Inside our 50x objective, one cell carries three cemented lens groups and keeps the image apart from the darkfield light, which passes round it as a ring.

Heights count from the objective's shoulder, downward. The groups' flat upper faces lie at 9, 17 and 24 mm; their diameters are 8, 16 and 17 mm, their edges 3, 4.5 and 4.5 mm high. They are bonded in, and none may lie more than 0.02 mm off axis.

The barrel's seat is 27.8 mm across. The cell hangs there between a spacer ring at 4 mm and a lock ring at -1 mm. Both rings have a bore of 25.4 mm. A ring-shaped lens, bore 17.1 mm, sits round the cell's top from -1 to -4 mm.

The light ring is 17 to 23 mm across at -1 mm and spreads outward by 4° on its way down. Block as little of it as you can. The barrel's tip is at 31 mm. Stray light spoils the image. Quantity: 200 yearly.

Toward the front, the three groups grow from 8 to 17 mm, so all of them can go in from that end. Their seats are then turned in one chucking with the rim. Each seat and the rim have 0.02 mm of play, or 0.01 mm off centre each, which adds up to the permitted 0.02 mm. Brass C360 suits such fine turning.

Three milled windows let the darkfield ring through the rim. The spokes between them are 1.5 mm wide at their narrowest, so about 93% of the circle stays open there. Over the whole light ring it is about 85%, because the spokes widen inward and outward from there and the windows begin at 17.4 mm, not at 17 mm. The spokes are 5 mm deep, which keeps them stiff. Outside the windows a land from 25.4 to 27.78 mm remains, where the two rings clamp.

The body is 17 mm thick at the top, inside the light. From 15 mm down it is 18.6 mm, because the ring's inner edge has spread to 19.2 mm by then. That leaves a wall of 0.8 mm round the front group. The cell is blackened against stray light.

The part in CadQuery (millimetres):

```python
"""Lens cell 50x. z = 0 is the objective's shoulder and z points up, so the brief's heights change sign here."""

import math
import cadquery as cq

LENS_FIT = 0.02
CELL_D = 17
CELL_SEAT_D = 27.8
CELL_RIM = (-4, 1)
CELL_WINDOW = 4
CELL_WINDOW_ARC = 90
LOCK_BORE = 25.4
RING_LENS = (CELL_RIM[1], 4)

# diameter and seat height of each cemented group
REAR_LENS = (8, -9)
MIDDLE_LENS = (16, -17)
FRONT_LENS = (17, -24)


def cell_body():
    """It holds the groups, and parts the darkfield ring from the image."""
    (bottom, top), rim = CELL_RIM, CELL_SEAT_D - LENS_FIT
    (rear_d, rear_z), (middle_d, middle_z), (front_d, front_z) = [
        (d + LENS_FIT, z) for d, z in (REAR_LENS, MIDDLE_LENS, FRONT_LENS)
    ]
    outside = [
        (CELL_D, RING_LENS[1]), (CELL_D, top), (rim, top), (rim, bottom), (CELL_D, bottom),
        (CELL_D, -15), (18.6, -15), (18.6, -28.5),
    ]
    inside = [
        (front_d, -28.5), (front_d, front_z),
        (middle_d, front_z), (middle_d, middle_z),
        (15, middle_z), (rear_d, -12), (rear_d, rear_z),
        (6.5, rear_z), (6.5, RING_LENS[1]),
    ]
    return (
        cq.Workplane("XZ")
        .polyline([(d / 2, z) for d, z in outside + inside])
        .close()
        .revolve(360, (0, 0), (0, 1))
    )


def polar(r, angle):
    a = math.radians(angle)
    return (r * math.cos(a), r * math.sin(a))


def window():
    """An arc slot with round ends, through the rim."""
    middle = (LOCK_BORE - CELL_WINDOW) / 2
    end_r = CELL_WINDOW / 2
    inner, outer = middle - end_r, middle + end_r
    arc = CELL_WINDOW_ARC
    x, y = polar(middle, arc)
    dx, dy = polar(end_r, arc + 90)
    return (
        cq.Workplane("XY", origin=(0, 0, CELL_RIM[0]))
        .moveTo(outer, 0)
        .threePointArc(polar(outer, arc / 2), polar(outer, arc))
        .threePointArc((x + dx, y + dy), polar(inner, arc))
        .threePointArc(polar(inner, arc / 2), (inner, 0))
        .threePointArc((middle, -end_r), (outer, 0))
        .close()
        .extrude(CELL_RIM[1] - CELL_RIM[0])
    )


cell = cell_body()  # the darkfield ring passes between its spokes
for k in range(3):
    cell = cell.cut(window().rotate((0, 0, 0), (0, 0, 1), 120 * k))

result = cell
```
